Inside each of an exoskeleton's four leg drives, a crossed roller bearing of 60 mm bore sits on an aluminium hub and has to be held against its shoulder. Above the bearing the hub has 6 mm of M60 x 1 thread up to its end, with a housing wall 1 mm beyond that; a magnetic encoder ring, bore 68.06 mm and 4.8 mm wide, must ride concentric with the hub in the same space, centred 3.5 mm above the bearing. A sideways push of 100 N at the foot, a metre below, tilts the bearing with 100 N m, the space is sealed and lightly greased, and the year's need is 400.

One ring can clamp the bearing and carry the encoder, because both are wanted at the same height. It is threaded M60 x 1 inside and turned to 68 mm outside, which leaves 0.06 mm for the adhesive under the encoder ring. Thread and outside are turned on the same piece of tube before parting off, so the encoder runs true to the hub.

The nut is 6 mm high, the full length of the hub's thread. That makes it flush with the hub's end and keeps the 1 mm to the housing.

Tilting could load it with about 100 N m / 37 mm = 2.7 kN. Over some 565 mm² of thread that is 5 MPa, so 6061-T6 is ample, and it expands with the aluminium hub. Threadlocker, put on clean threads before the space is greased, keeps the swinging joint from working the nut loose.

A hook on the outside would foul the encoder, so the key engages four slots in the end face, 4 mm wide and 1.5 deep.

CAD program (CadQuery, mm):

```python
"""Ring nut. z = 0 is the hub's other end; the nut stands on the bearing at z = 22 and ends with the hub at z = 28."""

import cadquery as cq

ROLLER_ID = 60
ROLLER_B = 13
ROLLER_Z = 9
SEAL_ID = 68
HUB_TOP = 28
NUT_Z = ROLLER_Z + ROLLER_B

NUT_SLOT = (4, 1.5)

nut = (
    cq.Workplane("XY", origin=(0, 0, NUT_Z))
    .circle(SEAL_ID / 2)
    .extrude(HUB_TOP - NUT_Z)
    .edges("%CIRCLE")
    .chamfer(0.3)
    .faces(">Z")
    .workplane()
    .hole(ROLLER_ID)
)

# slots for the key
slot = cq.Workplane("XY", origin=(0, 0, HUB_TOP - NUT_SLOT[1])).box(
    2 * SEAL_ID, *NUT_SLOT, centered=(True, True, False)
)
nut = nut.cut(slot).cut(slot.rotate((0, 0, 0), (0, 0, 1), 90))

result = nut
```
